- The fixed frame of a two-finger gripper. It carries the finger links' pivots and the gripper's servo.
- Datum: centre of the disc that the hand is mounted on; x forward, y across.
- Mounting: two angles clamp the palm with M3 screws at x = 9.5, y = -5.5 and 5.5.
- Pivots: brass bushes of 4.97 mm diameter at (22.5, 13.5), (42.5, 5.2) and (42.5, -5.2). Each leaves 3.3 mm between its faces and turns about 60 degrees.
- Gears: a toothed crank on the pivot at (22.5, 13.5) meshes with one on the servo's output, 27 mm away.
- Servo: output at (22.5, -13.5), screws of 2.5 mm at (22.5, -4) and (22.5, -37). Its gear cover rises into the palm; it is 11.5 mm wide and runs from y = -7.75 to -32.
- Load: 1 N of work at x = 103, square to the palm, and 25 N in its plane at a pivot.
- 2,000 needed each year.

Pivots and servo all sit in one plane, so the palm is a flat plate. The bushes leave 3.3 mm, so they turn freely in 3 mm 5052 with 0.3 mm of end play. The outline is cut by laser. The three pivot holes are drilled and reamed to 5 mm in a jig, because their position decides whether the gears mesh and the jaws stay parallel. Each has a small countersink that leads the bush in.

An ear 22 mm wide reaches out to one side for the servo. Its window is 12 x 24.75 mm, 0.25 mm clear of the gear cover all round, with 5 mm of metal on either side.

At the front pivots the plate is about 22.6 mm wide, less two holes. The work's 1 N acts 60 mm further on and bends that section with 60 / 19 = 3 N/mm².

CAD program (CadQuery, mm):

```python
"""Palm. The brief's datum, the disc's centre, lies at x = 67.5, y = 0, z = 1.5 here; z = 0 is the underside."""

import cadquery as cq

plate_t = 3
m3_clear = 3.4
play = 0.25
mini_near = -6.5
mini_far = 20.5
mini_collar_top = 11
mini_holes = [(mini_near - 3, 0), (mini_far + 3, 0)]
mini_cover_w = 11.5
mini_cover_far = 18.5
fork_l = 49
hub_l = 4.5
hub_disc_t = 3
hub_x = fork_l + mini_collar_top
disc_x = hub_x + hub_l + hub_disc_t
angle_w = 21
angle_screw_x, angle_screw_y = 77, 5.5
module = 1.5
gear_teeth = 18
gear_x, gear_y = 90, module * gear_teeth / 2
guide_x, guide_y = 110, 5.2
ear_w, ear_y = 22, 31.5
palm_nose_x = 115.5
bush_hole_d = 5
bush_mouth_d = 5.4
palm_screw_clear = 2.9
angle_screws = [(angle_screw_x, -angle_screw_y), (angle_screw_x, angle_screw_y)]
grip_servo_seat = cq.Plane(origin=(gear_x, -gear_y, 0), xDir=(0, -1, 0), normal=(0, 0, 1))
palm_pivots = [(gear_x, gear_y), (guide_x, guide_y), (guide_x, -guide_y)]

root, side = disc_x + 0.5, angle_w / 2
ear_back, ear_front = gear_x - ear_w / 2, gear_x + ear_w / 2

palm = (
    cq.Workplane("XY")
    .moveTo(root, -side)
    .lineTo(root + 3.5, -side)
    .lineTo(ear_back, -19.5)
    .lineTo(ear_back, -ear_y)
    .threePointArc((gear_x, -ear_y - ear_w / 2), (ear_front, -ear_y))
    .lineTo(ear_front, -17.5)
    .lineTo(111, -11.5)
    .lineTo(palm_nose_x, -6.5)
    .lineTo(palm_nose_x, 7)
    .lineTo(gear_x + 2, 22)
    .lineTo(gear_x - 6, 22)
    .lineTo(root + 3.5, side)
    .lineTo(root, side)
    .close()
    .extrude(plate_t)
    .edges("|Z")
    .filter(lambda e: e.Center().x > root + 1 and e.Center().y > 1 - ear_y)
    .fillet(3)
)

servo_window = (
    cq.Workplane(grip_servo_seat)
    .center((mini_cover_far - mini_cover_w / 2) / 2, 0)
    .rect(mini_cover_far + mini_cover_w / 2 + 2 * play, mini_cover_w + 2 * play)
    .extrude(plate_t)
    .edges("|Z")
    .fillet(0.8)
)
servo_screws = (
    cq.Workplane(grip_servo_seat)
    .pushPoints(mini_holes)
    .circle(palm_screw_clear / 2)
    .extrude(plate_t)
)

palm = (
    palm.cut(servo_window)
    .cut(servo_screws)
    .faces(">Z")
    .workplane(origin=(0, 0, plate_t))
    .pushPoints(angle_screws)
    .hole(m3_clear)
    .faces(">Z")
    .workplane(origin=(0, 0, plate_t))
    .pushPoints(palm_pivots)
    .cskHole(bush_hole_d, bush_mouth_d, 90)
)

result = palm
```
